- Middle of three stacked housing pieces of a 9 g servo. Motor and angle sensor hang below its deck, gears run above.
- Datum: centre of the plan, x toward the motor, heights from the servo's underside.
- Covers meet it at 5.6 and 16.0 mm, outline 22.9 x 12.3. Screws of 1.0 mm pass at (9.95, -4.65) and (-9.95, 4.65); the other corners locate, by 1.18 mm pegs on the lower cover and 1.1 mm holes in the upper.
- Motor: x = 6.3, 8 mm along x by 10 across, top at 14.95, front bush 4.0 mm.
- Sensor: x = -5.3, 9.5 mm across but cut flat at x = -1.0, top at 14.95, two hooks 3.0 mm wide at y = ±4.95, barbs catching at 14.9. Its tail, from 11.75 to 12.45, runs on under the gear pin to x = 0.8.
- Gear pin: 1.2 mm, x = 0.7, foot at 13.8. A 9.64 mm gear rests at 16.2.
- Output stem: 1.4 mm, x = -5.3. Its loose gear rests at 17.7, with a 3.6 mm recess 0.4 deep.
- At stall: 9 N sideways at the pin's foot, 1 N·mm from the motor.
- Axes within 0.03 mm. Contents stay visible. 2,000,000 a year.

Everything that must line up meets at one deck, so I mould deck and walls as one piece in clear ABS, cored from below with 0.6° draft.

- **Motor pocket.** It clears the can, and six crush ribs grip it 0.04 mm tight. Those on the flats take the torque. The bush sits in a 4.04 mm hole.
- **Pin seat.** The boss is 3.1 mm across and takes the pin 2.4 mm deep, 0.012 mm tight. Its top is the first gear's rest.
- **Stem post.** It is 3.4 mm across with a 1.44 mm bore, and enters the loose gear's recess by 0.4 mm. The 9.64 mm gear beside it would cut into it, so that side is relieved to 4.95 mm from the pin. That leaves a 0.33 mm wall, and 0.2 at the bore's mouth, the weakest spot here.
- **Windows.** They are 3.04 mm wide, so the hooks catch and the sensor can't turn by more than half a degree.
- **Corners.** Two 1.08 mm pegs locate the upper cover. The holes beside the motor open into its pocket, as a wall there would be too thin.

CAD program (CadQuery, mm):

```python
"""Middle case."""

import math
import cadquery as cq

DRAFT = 0.6
LENGTH, WIDTH, WALL, CORNER_R, EDGE_R = 22.9, 12.3, 1.05, 0.5, 0.25
LOWER_SEAM = 5.6
DECK = 16.0
CORNER_INSET = 1.5
LOWER_POST_R = 1.65
CASE_HOLE_D = 1.1
CASE_HOLE_MOUTH = 1.3
PEG_H = 1.0
LEAD_IN, WIDE_LEAD_IN, FIT_PLAY = 0.15, 0.3, 0.02
MESH_1 = (0.2, 9, 47)
MESH_4 = (0.4, 7, 23)
OUTPUT_X = -5.3
PIN_X = OUTPUT_X + MESH_4[0] * (MESH_4[1] + MESH_4[2]) / 2
MOTOR_X = PIN_X + MESH_1[0] * (MESH_1[1] + MESH_1[2]) / 2
GEAR_1_Z = 16.2
GEAR_2_Z = 17.3
STEM_PLAY = 0.04
PIN_D = 1.2
PIN_Z = 13.8
PIN_GRIP = 0.012
PIN_BOSS_D = 3.1
PIN_BOSS_Z = 12.7
POST_FOOT_D, POST_FOOT_H = 5.6, 0.1
POST_D, POST_RELIEF_R = 3.4, 4.95  # thick enough to fill, and relieved for gear 1
SPIGOT_H = 0.4
POST_TOP = GEAR_2_Z + SPIGOT_H
POST_MOUTH_ANGLE = 30  # a long mouth leads the stem in, and doesn't kink it under load
STEM_D = 1.4
MOTOR_D = 10.0
MOTOR_FLATS = 8.0
BUSH_D = 4.0
POCKET_PLAY, RIB_D, RIB_Z, RIB_PITCH, RIB_GRIP = 0.05, 1.0, 8.0, 3.6, 0.04  # a side; six crush ribs hold the can
HOOK_W = 3.0
WINDOW_W, WINDOW_Y, WINDOW_SILL = HOOK_W + 2 * FIT_PLAY, 3.9, 14.8
SCREW_X, SCREW_Y = LENGTH / 2 - CORNER_INSET, WIDTH / 2 - CORNER_INSET
SCREWS = [(SCREW_X, -SCREW_Y), (-SCREW_X, SCREW_Y)]
PEGS = [(SCREW_X, SCREW_Y), (-SCREW_X, -SCREW_Y)]


def level(z, x=0.0):
    return cq.Workplane("XY", origin=(x, 0, z))


def case_outline():
    return cq.Sketch().rect(LENGTH, WIDTH).vertices().fillet(CORNER_R).reset()


def case_room(post_r):
    """The inside of the case, between its four corner posts."""
    return (
        cq.Sketch()
        .rect(LENGTH - 2 * WALL, WIDTH - 2 * WALL)
        .push(SCREWS + PEGS)
        .circle(post_r, mode="s")
        .reset()
    )


def motor_outline(more=0.0):
    return (
        cq.Sketch()
        .circle(MOTOR_D / 2 + more)
        .rect(MOTOR_FLATS + 2 * more, 2 * MOTOR_D, mode="i")
    )


def motor_side_groove(at, width):
    # Beside the motor a corner's hole opens into its pocket, as a wall there would be too thin
    plane = cq.Plane(
        origin=(at[0], at[1], LOWER_SEAM),
        xDir=(MOTOR_X - at[0], -at[1], 0),
        normal=(0, 0, 1),
    )
    return (
        cq.Workplane(plane)
        .moveTo(0, -width / 2)
        .lineTo(width, -width / 2)
        .lineTo(width, width / 2)
        .lineTo(0, width / 2)
        .threePointArc((-width / 2, 0), (0, -width / 2))
        .close()
    )


def room(outline, z, depth):
    """A drafted hollow that opens at the level z, with its far edges rounded."""
    return (
        level(z)
        .placeSketch(outline)
        .extrude(depth, taper=DRAFT)
        .faces(">Z")
        .edges()
        .fillet(EDGE_R)
    )


def pegs(z, d):
    """Two locating pegs that stand on the level z."""
    return level(z).pushPoints(PEGS).circle(d / 2).extrude(PEG_H).edges(">Z").chamfer(LEAD_IN)


def motor_ribs():
    """Two round ribs on each flat of the can and one on each round side, with a lead-in below."""
    out = RIB_D / 2 - RIB_GRIP
    return (
        level(RIB_Z, MOTOR_X)
        .rarray(MOTOR_FLATS + 2 * out, RIB_PITCH, 2, 2)
        .circle(RIB_D / 2)
        .extrude(DECK - WALL - RIB_Z)
        .pushPoints([(0, -MOTOR_D / 2 - out), (0, MOTOR_D / 2 + out)])
        .circle(RIB_D / 2)
        .extrude(DECK - WALL - RIB_Z)
        .edges("<Z")
        .chamfer(WIDE_LEAD_IN)
    )


ceiling = DECK - WALL
depth = ceiling - LOWER_SEAM
opening = depth * math.tan(math.radians(DRAFT))

case = level(LOWER_SEAM).placeSketch(case_outline()).extrude(DECK - LOWER_SEAM, taper=DRAFT)

# The motor's pocket clears the can, which is pushed in between its ribs; those on the flats take the torque
case = case.cut(
    level(LOWER_SEAM, MOTOR_X)
    .placeSketch(motor_outline(opening + POCKET_PLAY))
    .extrude(depth, taper=DRAFT)
)
case = case.union(motor_ribs())
pot_room = (
    case_room(LOWER_POST_R)
    .push([(MOTOR_X, 0)])
    .face(motor_outline(opening + WALL), mode="s")
    .reset()
    .push([(MOTOR_X + LENGTH / 2, 0)])
    .rect(LENGTH, WIDTH, mode="s")
    .reset()
    .clean()
)
case = case.cut(room(pot_room, LOWER_SEAM, depth))

# The gear pin stands on its seat's floor, and the top cover shuts it in
case = case.union(level(PIN_BOSS_Z, PIN_X).circle(PIN_BOSS_D / 2).extrude(GEAR_1_Z - PIN_BOSS_Z))
case = case.copyWorkplane(level(GEAR_1_Z, PIN_X)).cskHole(
    PIN_D - PIN_GRIP, PIN_D + 2 * WIDE_LEAD_IN, 90, GEAR_1_Z - PIN_Z
)

# The hollow post carries gear 2 and guides the output's stem
relief = level(DECK, PIN_X).circle(POST_RELIEF_R).extrude(POST_TOP - DECK)
for d, height in ((POST_FOOT_D, POST_FOOT_H), (POST_D, POST_TOP - DECK)):
    case = case.union(level(DECK, OUTPUT_X).circle(d / 2).extrude(height).cut(relief))
case = case.copyWorkplane(level(POST_TOP, OUTPUT_X)).cskHole(
    STEM_D + STEM_PLAY, STEM_D + 2 * LEAD_IN, POST_MOUTH_ANGLE, POST_TOP - ceiling
)
case = case.cut(level(ceiling, MOTOR_X).circle(BUSH_D / 2 + FIT_PLAY).extrude(WALL))

# The windows catch the potentiometer's hooks, and keep it from turning
case = case.cut(
    level(WINDOW_SILL, OUTPUT_X)
    .rarray(1, WINDOW_Y + WIDTH / 2, 1, 2)
    .rect(WINDOW_W, WIDTH / 2 - WINDOW_Y)
    .extrude(DECK - WINDOW_SILL)
)

# A tapered hole in each corner; those of the screws pass through the deck
case = case.cut(
    level(LOWER_SEAM)
    .pushPoints([(x, y) for x, y in SCREWS + PEGS if x < 0])
    .circle(CASE_HOLE_MOUTH / 2)
    .extrude(depth, taper=DRAFT)
)
for at in (SCREWS[0], PEGS[0]):
    case = case.cut(motor_side_groove(at, CASE_HOLE_MOUTH).extrude(depth, taper=DRAFT))
case = case.cut(
    level(ceiling).pushPoints(SCREWS).circle((CASE_HOLE_D - FIT_PLAY) / 2).extrude(WALL)
)

# These pegs fit closely, as they line up the output's bearing in the upper cover with the post
case = case.union(pegs(DECK, CASE_HOLE_D - FIT_PLAY))

result = case
```
